Front leaf of a pair that joins the ankle housing of a prosthetic foot to its forefoot. Distances are from the shank axis and the floor.

At the top it lies on a flat 19 mm behind the axis, from 98 to 141.5 mm up, where an overhang meets its end. Two M8 bolts pass through at 110.5 and 129.5 mm. Behind and below runs the second leaf, 50 mm wide. Its facing side is 25 mm behind the axis at the clamp, 27.8 mm up at 19 mm ahead, and 12.3 mm up at 84 mm ahead. There two 8 mm sleeves come through, 12 mm each side of the centre line, leaning 5° toward the toes. A 15 mm washer on each bears 17.3 mm up. Between the two leaves lie a 1 mm spacer at the clamp and a bonded rubber pad at the forefoot.

The ankle bend takes 65 N m at each step, 190 N m once. The forefoot's halves must move separately. 2,000 a year.

The leaf has to bend at every step and give the energy back, so I lay it up from carbon and epoxy prepreg, mostly lengthwise, at about 1,400 MPa. It is 50 mm wide and 5 mm thick at the clamp. There 65 N m would give 6 × 65,000 / (50 × 25) = 310 MPa, and 190 N m 910 MPa; the bend itself is slightly thicker.

It is cured in a tool that sets both faces, then routed and drilled. The upper end is square to the flat, so it butts under the overhang, with a small bevel to clear the corner there. Bolt holes are 8.5 mm, for clearance; the sleeve holes are reamed to 8 mm, for location.

A 2 mm slit runs from the toes to about 33 mm ahead of the axis and frees the halves. The leaf slopes more steeply than the washers, so their flat seats cut up to 1.4 mm deep at the rear edge. That is the price of one common sleeve angle.

CAD program (CadQuery, mm):

```python
"""Upper spring."""

import math
import cadquery as cq

CLAMP_X = 19
NOTCH_Z = 141.5
LEAF_W = 50
LEAF_TOP_Z, LEAF_TOP_R, LEAF_TIP_R = NOTCH_Z, 6, 22  # the housing's notch stands on the upper spring
LEAF_BEVEL = 1.2
UPPER_T = 5
SPACER_X = CLAMP_X + UPPER_T
UPPER_NOSE = -38
NOSE_LEVEL = 1.2  # where the bevel on the nose begins, over the washers' seats
SLIT_END = 52
SLIT_W = 2
TOOL_TOP_Z = 144  # the cured blank before trimming
UPPER_TOP = [(CLAMP_X, TOOL_TOP_Z, 0), (CLAMP_X, 80.6, 60), (28, 52, 20), (-29.5, 30.4, 500), (-95, 15, 145), (-128, 16.7, 0)]
UPPER_UNDER = [(SPACER_X, TOOL_TOP_Z, 0), (SPACER_X, 82.3, 60), (34.8, 49, 25), (-27.4, 25.7, 450), (-93.5, 11.9, 135), (-128, 13.1, 0)]
TOE_X = -165
BOLT_HOLE = 8.5
BOLT_PITCH = 19
BOLT_MID_Z = 120
BOLT_Z = (BOLT_MID_Z + BOLT_PITCH / 2, BOLT_MID_Z - BOLT_PITCH / 2)
SCREW_X, SCREW_Y, SCREW_Z, SCREW_LEAN = -84, 12, 17.3, 5  # the washer's seat on the upper spring
SLEEVE_L = 16.5  # the sleeve's length; here the depth of its hole and the height cleared over the washer's seat
SLEEVE_HOLE = 8
WASHER_SPOT_D = 15.6
WIDE = 100

SCREW_PLANE = cq.Plane(cq.Location((SCREW_X, 0, SCREW_Z), (0, -SCREW_LEAN, 0)))  # its z axis leans toward the toes
SCREW_PLACES = [(0, -SCREW_Y), (0, SCREW_Y)]


def face_line(workplane, corners):
    """A line of straights and tangent arcs through corners (x, y, radius)."""
    points = [cq.Vector(x, y) for x, y, _ in corners]
    line = workplane.moveTo(points[0].x, points[0].y)
    for before, corner, after, (*_, radius) in zip(points, points[1:], points[2:], corners[1:]):
        come, go = (corner - before).normalized(), (after - corner).normalized()
        reach = radius * math.tan(come.getAngle(go) / 2)
        start, end = corner - come * reach, corner + go * reach
        line = line.lineTo(start.x, start.y)
        if radius:
            line = line.tangentArcPoint((end.x, end.y), relative=False)
    return line.lineTo(points[-1].x, points[-1].y)


def strip(workplane, front, rear):
    """A strip with rounded front corners, seen from above."""
    side = LEAF_W / 2
    return face_line(workplane, [(rear, side, 0), (front, side, LEAF_TIP_R), (front, -side, LEAF_TIP_R), (rear, -side, 0)]).close()


def upright(workplane):
    """A J-spring seen from behind, with its rounded top corners."""
    side = LEAF_W / 2
    return face_line(workplane, [(side, 0, 0), (side, LEAF_TOP_Z, LEAF_TOP_R), (-side, LEAF_TOP_Z, LEAF_TOP_R), (-side, 0, 0)]).close()


# The bevel on the rear edges follows the upright, and runs out where the bend begins
bevel_line = face_line(
    cq.Workplane("XZ", origin=(0, LEAF_W / 2, 0)),
    [*UPPER_UNDER[:2], (*UPPER_UNDER[2][:2], 0)],
)
side_bevel = (
    cq.Workplane("XY", origin=(SPACER_X, LEAF_W / 2, TOOL_TOP_Z))
    .polygon(4, 2 * LEAF_BEVEL)
    .sweep(bevel_line)
)

# The bevel around the top
back_plane = cq.Workplane("YZ", origin=(SPACER_X - LEAF_BEVEL, 0, 0))
top_bevel = (
    back_plane.moveTo(0, LEAF_TOP_Z)
    .rect(WIDE, 2 * LEAF_TOP_R)
    .extrude(2 * LEAF_BEVEL)
    .cut(upright(cq.Workplane("YZ", origin=(SPACER_X - LEAF_BEVEL, 0, 0))).extrude(2 * LEAF_BEVEL, taper=45))
)

# The bevel around the nose
nose_bevel = (
    cq.Workplane(SCREW_PLANE)
    .workplane(offset=NOSE_LEVEL)
    .moveTo(UPPER_NOSE + (LEAF_TIP_R - 1) / 2, 0)
    .rect(LEAF_TIP_R + 1, WIDE)
    .extrude(2 * LEAF_BEVEL)
    .cut(
        strip(cq.Workplane(SCREW_PLANE).workplane(offset=NOSE_LEVEL), UPPER_NOSE, 0)
        .extrude(2 * LEAF_BEVEL, taper=45)
    )
)

slit = (
    cq.Workplane(SCREW_PLANE)
    .moveTo((TOE_X + SLIT_END) / 2, 0)
    .slot2D(SLIT_END - TOE_X, SLIT_W)
    .extrude(2 * WIDE, both=True)
)
bolt_holes = (
    cq.Workplane("YZ")
    .pushPoints([(0, z) for z in BOLT_Z])
    .circle(BOLT_HOLE / 2)
    .extrude(2 * WIDE, both=True)
)
sleeve_holes = (
    cq.Workplane(SCREW_PLANE)
    .pushPoints(SCREW_PLACES)
    .circle(SLEEVE_HOLE / 2)
    .extrude(-SLEEVE_L)
)
washer_spots = (
    cq.Workplane(SCREW_PLANE)
    .pushPoints(SCREW_PLACES)
    .circle(WASHER_SPOT_D / 2)
    .extrude(SLEEVE_L)
)

# clears the notch's radius
notch_bevel = (
    cq.Workplane("XZ", origin=(CLAMP_X, 0, LEAF_TOP_Z))
    .polygon(4, 2 * LEAF_BEVEL)
    .extrude(LEAF_W, both=True)
)

leaf = (
    face_line(cq.Workplane("XZ"), [*UPPER_TOP, *reversed(UPPER_UNDER)])
    .close()
    .extrude(LEAF_W / 2, both=True)
    .cut(side_bevel)
    .cut(side_bevel.mirror("XZ"))
    .intersect(upright(cq.Workplane("YZ")).extrude(2 * WIDE, both=True))
    .intersect(strip(cq.Workplane(SCREW_PLANE), UPPER_NOSE, 2 * WIDE).extrude(2 * WIDE, both=True))
    .cut(slit)
    .cut(top_bevel)
    .cut(nose_bevel)
    .cut(bolt_holes)
    .cut(sleeve_holes)
    .cut(washer_spots)
    .cut(notch_bevel)
)

result = leaf
```
